Where a lifting rope crosses a jib's pivot, two small sheaves lead it over the axis. We need the turntable that carries them, 300 a year. The rope itself turns it to half the joint's angle, so it must swivel freely.

Datum: pivot axis, z = 0 at the upper lug's face. The turntable runs in a flanged bush of 20 mm bore, from z −9.7 to 6.8, with its 30 mm flange on top. A fixed shoulder screw on the axis holds it down: shoulder 8 mm, head 13 mm across from z 4.3 to 9.8. The sheaves stand at y ±33.5 mm on M6 screws from above; their stack starts at z 13, and the rope runs at z 20.

With 840 N in the rope and the joint fully folded, the sheave pulls sideways with 1.55 kN. A 68 mm bearing lies beneath, in a dusty hall.

Journal and table in one piece keep the sheaves square to the axis, and the whole part is round, so it is turned from a sawn disc of S355 and zinc-plated.

The journal is as long as the bush, 16.5 mm. At 20 mm across, the same as the bore, it would have no play and could bind. So it is 19.97 mm across, between 19.96 and 19.98 mm measured over the zinc, which leaves 0.02 to 0.04 mm of play in a 20 mm bore. The zinc adds about 0.02 mm, so the journal is turned to between 19.94 and 19.96 mm. The table runs from z 6.8 to 13. That 6.2 mm gives the two M6 screws a through thread. At 116 mm across, the table also roofs the bearing below against falling dust.

The shoulder screw passes through a 9 mm bore, and its head drops into a 14 mm pocket that ends at z 3.8. The head's underside is at z 4.3, so the table keeps 0.5 mm of float and can't be clamped tight. The pocket thins the journal: at its floor the sheave's pull gives 1,550 N x 16.2 mm = 25 N m, or about 42 MPa.

CAD program (CadQuery, mm):

```python
"""Guide base. Swivels in the flanged bush. The rope draws it to half the joint's angle, and so passes close to the axis at any fold."""

import cadquery as cq

M4 = 4
M5 = 5
M6 = 6
M8 = 8
M10 = 10
M12 = 12
M16 = 16
M20 = 20
CLEAR = {M4: 4.5, M5: 5.5, M6: 6.6, M8: 9, M10: 11, M12: 13.5, M16: 16.5, M20: 22}
TAPER_T = 19
SEAT_DEPTH = 17
CONE_PROUD = TAPER_T - SEAT_DEPTH
PIN_HEAD_T = 3
SHIELD_T = 0.3
PIN_SEAT = CONE_PROUD + SHIELD_T
GUIDE_D = 116
GUIDE_TOP = 13
BUSH_BORE = 20
JOURNAL_PLAY = 0.03  # the journal is 19.96 to 19.98 across, measured over the zinc
BUSH_L = 16.5
BUSH_FLANGE_T = 1.5
BUSH_SEAT_DEPTH = 17
SHOULDER_D = 8
SHOULDER_L = 16
SHOULDER_HEAD = 13
PIN_TOP = PIN_SEAT + PIN_HEAD_T
GUIDE_UNDERSIDE, GUIDE_FLOAT = PIN_TOP + BUSH_FLANGE_T, 0.5
GUIDE_SPREAD = 33.5


def spin(*outline):
    """Revolves a half section of (radius, z) corners about z."""
    return cq.Workplane("XZ").polyline(outline).close().revolve(360, (0, 0), (0, 1))


r, journal, tip = GUIDE_D / 2, (BUSH_BORE - JOURNAL_PLAY) / 2, GUIDE_UNDERSIDE - BUSH_L
bore, pocket, seat = CLEAR[SHOULDER_D] / 2, SHOULDER_HEAD / 2 + 0.5, PIN_TOP - BUSH_SEAT_DEPTH + SHOULDER_L - GUIDE_FLOAT
base = spin((bore, tip), (journal - 0.5, tip), (journal, tip + 0.5), (journal, GUIDE_UNDERSIDE), (r, GUIDE_UNDERSIDE), (r, GUIDE_TOP - 1), (r - 1, GUIDE_TOP),
            (pocket, GUIDE_TOP), (pocket, seat), (bore, seat))
base = (
    base.faces(">Z").workplane(origin=(0, 0, GUIDE_TOP))
    .pushPoints([(0, -GUIDE_SPREAD), (0, GUIDE_SPREAD)])
    .hole(M6)
)

result = base
```
